Where a power and a signal cable enter the side of a robot's servo motor, this cover closes the opening and holds the two sealing grommets. The motor wall has a round 44 mm window with two M4 threads 28 mm from its centre, on a line at right angles to the row of sockets; the sockets lie 38 mm deep, 11 mm to either side of the centre, and the grommets, for cables of 11.2 and 5.4 mm, fit holes of 15 and 10 mm. The motor runs on 400 V, so a metal cover must be earthed to its case. The joint must keep out dust and water to IP67 while the cables flex, and with two motors on each of 1,500 robots a year, 3,000 covers are needed.

All the cover's seats are round, so I turn it from 6061 bar, drill it and paint it. A 43.96 mm spigot enters the window by 6 mm and carries an O-ring, which seals on the bore whatever the paint on the outer face.

The two cable holes, 15 and 10 mm, stand 11 mm either side of the centre, straight above their sockets. The larger one leaves 20.4 − 18.5 = 1.9 mm of wall under the O-ring groove. Between the holes 9.5 mm remains.

The flange is 70 mm across and 13 mm high, which gives the grommets a long grip. The screw heads sit in 8.5 mm counterbores with 7 mm of metal under them, below the top face. One of the two stands on a serrated lock washer, 8 mm across and 0.5 mm thick, which bites through the paint and earths the cover through the screw. A cone takes the rim in to 62 mm, and the counterbores break out through it.

The model, in CadQuery:

```python
"""Outlet cover."""

import cadquery as cq

LEAD_IN = 0.5
PLAY = 0.04  # a spigot is this much under its bore
CLEAR = {3: 3.4, 4: 4.5, 5: 5.5, 6: 6.6, 8: 9, 10: 11, 12: 13.5, 14: 15.5, 16: 18.5}
OUTLET_WAYS = [(-11, 15), (11, 10)]  # place and bore, for power and for signal
OUTLET_SCREWS = [(0, 28), (0, -28)]
OUTLET_WINDOW, COVER_SPOT = 44, 8.5
CORD_GROOVE = (1.6, 2.65)
MOTOR_RING_Z = -2.7


def gland(d, z):
    """Profile points of the groove for an O-ring that lies at z on a spigot."""
    floor, a, b = d - 2 * CORD_GROOVE[0], z - CORD_GROOVE[1] / 2, z + CORD_GROOVE[1] / 2
    return [(d, a), (floor, a), (floor, b), (d, b)]


SPIGOT = OUTLET_WINDOW - PLAY
OUTLET_COVER = [
    (0, -6),
    (SPIGOT - 2 * LEAD_IN, -6),
    (SPIGOT, -6 + LEAD_IN),
    *gland(SPIGOT, MOTOR_RING_Z),
    (SPIGOT, 0),
    (70 - 2 * LEAD_IN, 0),
    (70, LEAD_IN),
    (70, 9),
    (62, 13),
    (0, 13),
]
COVER_GRIP = 7

d = 4

cover = (
    cq.Workplane("XZ")
    .polyline([(diameter / 2, z) for diameter, z in OUTLET_COVER])
    .close()
    .revolve(360, (0, 0), (0, 1))
)

top = cq.Workplane("XY", origin=(0, 0, 13))
for x, bore in OUTLET_WAYS:
    cover = cover.cut(top.center(x, 0).circle(bore / 2).extrude(-30))

cover = (
    cover.copyWorkplane(top)
    .pushPoints(OUTLET_SCREWS)
    .cboreHole(CLEAR[d], COVER_SPOT, 13 - COVER_GRIP)
)

result = cover
```
